- Fixed gear round which a cart's steering motor walks to turn the drive wheel by ±90°.
- Driving pinion: module 2, 18 teeth, 20°, 108 mm from the steering axis. A sensor pinion of the same size runs 90° further round.
- Torque about the steering axis: 30 N·m rated, 38 peak.
- Above: a bearing housing with a 118 mm flange. Its spigot, 69.95 mm across, passes down through the gear. Six M8 screws on a 100 mm circle clamp gear and flange together from below.
- The pinions' teeth begin 15 mm below the flange and end 2 mm above its underside.
- Grease, some floor dust. 150 a year.

The centre distance gives the tooth count: 2 x 108 / 2 - 18 = 90, a ratio of 5:1. Each pinion sweeps 180° and they stand 90° apart, so 270° of teeth are in use. A full ring is simpler to hob than a sector.

At the 90 mm pitch radius, 38 N·m is 422 N. Over 15 mm of shared face this gives about 32 MPa at the tooth root, so plain C45 will do without hardening. The gear is 16 mm wide, 1 mm more than the pinions reach.

A turned blank is bored to 70 mm and hobbed on that bore, so the teeth run true to the housing's spigot. A small lead-in helps it on. Six 9 mm holes take the screws.

Six windows of 22 mm save 0.29 kg from a part that hangs on the sprung unit. They begin where the housing's flange ends and leave 6.5 mm under the teeth. Blackening keeps the tooth size.

The part in build123d (millimetres):

```python
"""Steering gear."""

import math
from build123d import *

MODULE = 2
GEAR_TEETH = 90
BACKLASH = 0.1
GEAR_W = 16
GEAR_PCD = 100
GEAR_SCREWS = 6
GEAR_WINDOWS = (140, 22)
HOUSING_D = 70
LEAD_IN = 0.5  # chamfer at the mouth of a fit
CLEAR = {3: 3.4, 4: 4.5, 5: 5.5, 6: 6.6, 8: 9, 10: 11}
UP = (0, 0, 1)
DOWN = (0, 0, -1)
RIGHT = (1, 0, 0)
BACK = (0, 1, 0)
SIDES = (-1, 1)
CUT = Mode.SUBTRACT
ON = (Align.CENTER, Align.CENTER, Align.MIN)


def facing(point, way, across=None):
    """A place whose z axis points along way."""
    return Location(Plane(origin=point, x_dir=across or (BACK if abs(way[0]) > 0.9 else RIGHT), z_dir=way))


def ring(diameter, count, start=0):
    return [(diameter / 2 * math.cos(a), diameter / 2 * math.sin(a)) for a in (math.radians(start + 360 * k / count) for k in range(count))]


def boss(d, length, points, way=UP, mode=Mode.ADD):
    with Locations(*[facing(p, way) for p in points]):
        Cylinder(d / 2, length, align=ON, mode=mode)


def holes(d, depth, points, way=UP):
    boss(d, depth, points, way, CUT)


def lead_ins(d, points, way=DOWN):
    with Locations(*[facing(p, way) for p in points]):
        Cone(d / 2 + LEAD_IN, d / 2, LEAD_IN, align=ON, mode=CUT)


def gear_outline(plane, teeth):
    """Involute teeth, 20 degrees, with a tooth on +x."""
    pitch = MODULE * teeth / 2
    base, root, tip = pitch * math.cos(math.radians(20)), pitch - 1.25 * MODULE, pitch + MODULE
    involute = lambda r: math.sqrt(r * r / base / base - 1) - math.acos(base / r)
    half = lambda r: (math.pi * MODULE / 2 - BACKLASH) / (2 * pitch) + involute(pitch) - involute(max(r, base))
    start = max(base, root)
    radii = [start + (tip - start) * f for f in ((0, 0.5, 1) if root > base else (0, 0.12, 0.35, 0.65, 1))]
    polar = lambda r, a: (r * math.cos(a), r * math.sin(a))
    step = 2 * math.pi / teeth
    with BuildLine() as tooth:
        for side in SIDES:
            if root < base:
                Line(polar(root, side * half(root)), polar(base, side * half(base)))
            for n in range(0, len(radii) - 1, 2):
                ThreePointArc(*[polar(r, side * half(r)) for r in radii[n:n + 3]])
        ThreePointArc(polar(tip, -half(tip)), polar(tip, 0), polar(tip, half(tip)))
        ThreePointArc(polar(root, half(root)), polar(root, step / 2), polar(root, step - half(root)))
    return plane * Face(Wire([edge.rotate(Axis.Z, 360 * k / teeth) for k in range(teeth) for edge in tooth.edges()]))


with BuildPart() as gear:
    extrude(gear_outline(Plane.XY, GEAR_TEETH), GEAR_W, dir=UP)
    holes(HOUSING_D, GEAR_W, [(0, 0, 0)])
    lead_ins(HOUSING_D, [(0, 0, GEAR_W)])
    holes(CLEAR[8], GEAR_W, [(*p, 0) for p in ring(GEAR_PCD, GEAR_SCREWS)])
    holes(GEAR_WINDOWS[1], GEAR_W, [(*p, 0) for p in ring(GEAR_WINDOWS[0], GEAR_SCREWS, 30)])

result = gear.part
```
